On a toy dog's right hind leg, the body-side half of the shin holds a knee that is bent in the normal stance. Work from the knee axis and the seam, looking at the half's outside with the ankle down. The upper leg's stub is 52° wide and points 39° clockwise from straight up, and swings 30° each way from there, to stops in both shin halves that together must bear a child's twist of 1 N m. Its eye is 22 mm across, 6 mm deep and bored 8.2 mm. A 14 x 1.5 mm O-ring lies in a 1 mm deep groove in the eye's face; a gap of 0.2 mm between that face and this half squeezes the ring to 1.2 mm, so that the knee holds its pose. The outer half has 2.2 mm holes 17 and 41 mm down, and a boss for a 2.2 mm screw at 31.5 mm. It also sends a 2.6 mm screw 6 mm past the seam on the knee axis. A cap with a 10.8 mm plug and a 14.8 mm rim covers the knee. The foot ends in a paw socket 12.7 mm long, 5.3 mm deep and 49.1 mm down, with a 3.9 mm peg hole at 45 mm. 20,000 a year.

With a 39° bend and a swing of only 30°, a slot centred on straight would never reach the stance. I turn the knee pocket's 112° opening by 39°, which makes this half handed and costs it a mould of its own.

It is moulded in ABS. The pocket is 6.2 mm deep, with an 8 mm pivot boss cored for the knee screw. Two 2 mm pins enter the outer half and take the shear between the two.

Round the cap's seat stands a raised bead, 18.6 mm across. It is white like the leg, so I mould it in and save a loose ring. It gives the cap's rim a ledge to sit on.

The ankle screw goes in from this side. Its well stays open, so the mouth is flared to look finished and leave no sharp edge. A tenon with a 3.6 mm peg fits the paw's socket.

The model, in CadQuery:

```python
"""Inner right hind shin."""

import math
import cadquery as cq

SHIN_ROWS = ((13.2, 5.5, 8.5, 4.5), (7.5, 13.5, 9.4, 4.6), (-4, 14.5, 9.4, 4.6), (-14.5, 8.7, 8.6, 4.5), (-25, 7.8, 7.3, 4.5), (-34.5, 7.5, 6.5, 4.5), (-36, 5.5, 5, 4))
SHIN_ROOM_ROWS = ((-8, 6, 4, 3), (-10, 8.4, 7, 4), (-15.5, 7.2, 6.9, 4), (-25, 6.2, 5.7, 4), (-33, 5.9, 4.9, 4), (-34.3, 4, 3.2, 3.5))
WALL, LIMB_WALL, THIN_WALL = 2, 1.6, 1.4
DRAFT, RIB_DRAFT = 1, 0.75
PLAY = 0.1
LEAD_IN = 0.3
PIN_D, PIN_H, PIN_POST_D = 2, 2, 2.8  # locating pins of the limb halves
FAR = 45  # beyond any half shell
SCREW = (2.6, 4.9, 2.16, 2.15, 5.5, 5.3)
SMALL_SCREW = (2.2, 4.2, 1.83, 1.8, 4.4, 4.5)
WELL_FLOOR = 2
HIND_LEG = (69, 98.8, 46, 8, -31)
THIGH_L, LEG_SWING, HIND_BEND = 40, 30, HIND_LEG[3] - HIND_LEG[4]
SHIN_PINS = ((0, -17), (0, -41))
WEDGE_ANGLE = 26
BLEND_R = 1.2
EYE_D = 22
EYE_T = 6
KNEE_GAP, KNEE_PIVOT_D = 0.2, 8
KNEE_RING_OD = 18.6
KNEE_RING_ID = 15
KNEE_RING_TOP = 10.7
KNEE_LEDGE_Z = 9.4
CAP_TOP, CAP_SPIGOT_D, CAP_SPIGOT_Z = 12.3, 11, 7.6
ANKLE_SCREW_Y = -31.5
ANKLE_WELL_RIM = 5.4
TENON_W, TENON_T, TENON_Y = 12.5, 10.4, (-33, -49)
TRUNNION_Y, TRUNNION_D, TRUNNION_Z = -45, 3.6, 7.8


def skin_point(rows, along, angle):
    """A point of the smooth surface that the rows steer as a B-spline; each rib is a superellipse."""
    k = min(int(along), len(rows) - 4)
    u = along - k
    weights = ((1 - u) ** 3, 3 * u**3 - 6 * u**2 + 4, -3 * u**3 + 3 * u**2 + 3 * u + 1, u**3)
    y, long, wide, full = (sum(w * v for w, v in zip(weights, column)) / 6 for column in zip(*rows[k : k + 4]))
    c, s = math.cos(angle), math.sin(angle)
    reach = (abs(c) ** full + abs(s) ** full) ** (-1 / full)
    return cq.Vector(-long * c * reach, y, wide * s * reach)


def skin(rows, draft=DRAFT, around=40):
    """The solid lofted through the rows. Its ends are domed; its sides lean in from the parting by the draft."""
    pole = lambda r: (r[0], 0, 0, r[3])
    beyond = lambda end, before: tuple(2 * a - b for a, b in zip(end, before))
    rows = (pole(rows[0]), *rows, pole(rows[-1]))
    spans, tip, step = len(rows) - 1, 0.12, 0.02
    rows = (beyond(rows[0], rows[1]), *rows, beyond(rows[-1], rows[-2]))
    first, last, count = tip, spans - tip, 3 * spans
    normal = lambda t, a: (skin_point(rows, t + step, a) - skin_point(rows, t - step, a)).cross(skin_point(rows, t, a + step) - skin_point(rows, t, a - step)).normalized()
    ribs = []
    for i in range(count + 1):
        along, points = first + (last - first) * i / count, []
        for j in range(around):
            angle = 2 * math.pi * (j / around + 0.6)
            p, n = skin_point(rows, along, angle), normal(along, angle)
            lean = math.tan(math.radians(draft)) * (math.hypot(p.z, 1) - 1)
            points.append(p - cq.Vector(n.x, n.y, 0) * lean)
        if i in (0, count):
            centre = sum(points, cq.Vector()) * (1 / around)
            across = points[round(0.4 * around)] - points[round(0.9 * around)]
            square = cq.Vector(-across.y, across.x, 0).normalized()
            points = [p - square * (p - centre).dot(square) for p in points]
        ribs.append([*points, points[0]])
    side = cq.Face.makeSplineApprox(ribs, tol=0.02, minDeg=3, maxDeg=3)
    ends = [cq.Face.makeFromWires(cq.Wire.assembleEdges([e])) for e in side.Edges() if (e.startPoint() - e.endPoint()).Length < 1e-4]
    return cq.Workplane(obj=cq.Solid.makeSolid(cq.Shell.makeShell([side, *ends])))


def lean(height):
    return abs(height) * math.tan(math.radians(RIB_DRAFT))


def post(d, z0, z1):
    """A round post, d across at z0, that widens toward z1 by its draft."""
    cone = cq.Solid.makeCone(d / 2, d / 2 + lean(z1 - z0), abs(z1 - z0), cq.Vector(0, 0, z0), cq.Vector(0, 0, z1 - z0))
    return cq.Workplane(obj=cone)


def rib(x0, x1, y0, y1, z0, z1, grow=1):
    """A block, true to size at z0, that widens toward z1 by its draft; grow=-1 narrows it."""
    more, (root, tip) = (2 * lean(z1 - z0), (z1, z0)) if grow > 0 else (0, (z0, z1))
    return (
        cq.Workplane("XY", origin=((x0 + x1) / 2, (y0 + y1) / 2, root))
        .rect(x1 - x0 + more, y1 - y0 + more)
        .extrude(tip - root, taper=RIB_DRAFT)
    )


def turned(*corners):
    """The solid turned about z from corners (r, z)."""
    return cq.Workplane("XZ").polyline(corners).close().revolve(360, (0, 0, 0), (0, 1, 0))


def pilot(screw, z0, z1):
    """The hole for a screw that enters at z0, with its lead-in; it ends at z1, or where its core pin would get too slender."""
    r, way = screw[3] / 2, math.copysign(1, z1 - z0)
    z1 = z0 + way * min(abs(z1 - z0), 10 * screw[3])
    return turned((0, z0), (r + LEAD_IN, z0), (r, z0 + way * LEAD_IN), (r - 0.8 * lean(z1 - z0), z1), (0, z1))


def well(screw, seat, z0, z1=FAR):
    """The hole for a screw whose head bears at seat and whose shank leaves at z0."""
    r, head = screw[0] / 2 + PLAY, screw[5] / 2
    return turned((0, z0), (r, z0), (r, seat), (head, seat), (head + lean(z1 - seat), z1), (0, z1))


def well_tube(screw, z0):
    return post(screw[5] + 2 * THIN_WALL, z0, FAR)


def locating_pin():
    r = PIN_D / 2
    return turned((0, 1), (r, 1), (r, LEAD_IN - PIN_H), (r - LEAD_IN, -PIN_H), (0, -PIN_H))


def wedge(half_angle, length, top, start=KNEE_PIVOT_D):
    """A blunt wedge along +y, whose flanks meet on the z axis."""
    near, far = ((reach * math.sin(math.radians(half_angle)), reach * math.cos(math.radians(half_angle))) for reach in (start, length))
    return (
        cq.Workplane("XY", origin=(0, 0, -1))
        .polyline([near, far, (-far[0], far[1]), (-near[0], near[1])])
        .close()
        .extrude(top + 1, taper=RIB_DRAFT)
    )


def knee_pocket(bend):
    """Takes the thigh's eye; the ends of its slot, which lies about the bend, stop the knee."""
    top = EYE_T + KNEE_GAP
    slot = wedge(WEDGE_ANGLE + LEG_SWING, THIGH_L, top).rotate((0, 0, 0), (0, 0, 1), -bend)
    return post(EYE_D + 6 * PLAY, top, -1).union(slot)


def tenon():
    peg = rib(-TENON_W / 2, TENON_W / 2, TENON_Y[1], TENON_Y[0], -2, TENON_T / 2, -1)
    return peg.edges("|Y").edges(">Z").fillet(2)


def half_shell():
    """The +z half of the shin: its skin, blended into its tenon, less the room, in which the bosses stand."""
    upper = cq.Workplane("XY").box(4 * FAR, 4 * FAR, FAR, centered=(True, True, False))
    half = skin(SHIN_ROWS).union(tenon()).intersect(upper)
    # the rim where the skin meets the tenon
    half = half.edges(cq.selectors.BoxSelector((-8, -38, 0.1), (8, -32, 8))).fillet(BLEND_R)

    room = skin(SHIN_ROOM_ROWS).union(
        rib(LIMB_WALL - TENON_W / 2, TENON_W / 2 - LIMB_WALL, TENON_Y[1] + LIMB_WALL, ANKLE_SCREW_Y, TENON_T / 2 - LIMB_WALL, -1)
    )
    room = room.cut(well_tube(SMALL_SCREW, 0).translate((0, ANKLE_SCREW_Y, 0)))
    for x, y in SHIN_PINS:
        room = room.cut(post(PIN_POST_D, 0, FAR).translate((x, y, 0)))
    return half.cut(room)


def knee_pivot():
    r = KNEE_PIVOT_D / 2
    return turned((0, 0), (r - LEAD_IN, 0), (r - PLAY, LEAD_IN), (r, EYE_T + 1), (0, EYE_T + 1))


def trunnion():
    r = TRUNNION_D / 2
    return turned((0, TENON_T / 2 - 1), (r, TENON_T / 2 - 1), (r, TRUNNION_Z - LEAD_IN), (r - LEAD_IN, TRUNNION_Z), (0, TRUNNION_Z))


def knee_bead(foot):
    inner, outer, ledge = KNEE_RING_ID / 2, KNEE_RING_OD / 2, CAP_SPIGOT_D / 2
    return (
        cq.Workplane("XZ")
        .moveTo(ledge, foot)
        .lineTo(outer, foot)
        .lineTo(outer, KNEE_RING_TOP - 1.1)
        .tangentArcPoint((outer - 1.1, KNEE_RING_TOP), relative=False)
        .lineTo(inner + 0.6, KNEE_RING_TOP)
        .tangentArcPoint((inner, KNEE_RING_TOP - 0.6), relative=False)
        .lineTo(inner, KNEE_LEDGE_Z)
        .lineTo(ledge, KNEE_LEDGE_Z)
        .close()
        .revolve(360, (0, 0, 0), (0, 1, 0))
    )


r = SMALL_SCREW[5] / 2
shin = (
    half_shell()
    .cut(knee_pocket(HIND_BEND))
    .union(knee_pivot())
    .union(trunnion().translate((0, TRUNNION_Y, 0)))
    .union(knee_bead(CAP_SPIGOT_Z))
)
for x, y in SHIN_PINS:
    shin = shin.union(locating_pin().translate((x, y, 0)))

cap_bore = cq.Workplane("XY", origin=(0, 0, CAP_SPIGOT_Z)).circle(CAP_SPIGOT_D / 2).extrude(CAP_TOP - CAP_SPIGOT_Z)
mouth = turned((0, 0), (r, 0), (r + WALL, 1.5 * WALL), (0, 1.5 * WALL))  # the well's eased mouth
shin = (
    shin.cut(cap_bore)
    .cut(pilot(SCREW, 0, CAP_SPIGOT_Z))
    .cut(well(SMALL_SCREW, WELL_FLOOR, -1, CAP_TOP).translate((0, ANKLE_SCREW_Y, 0)))
    .cut(mouth.translate((0, ANKLE_SCREW_Y, ANKLE_WELL_RIM)))
)

result = shin
```
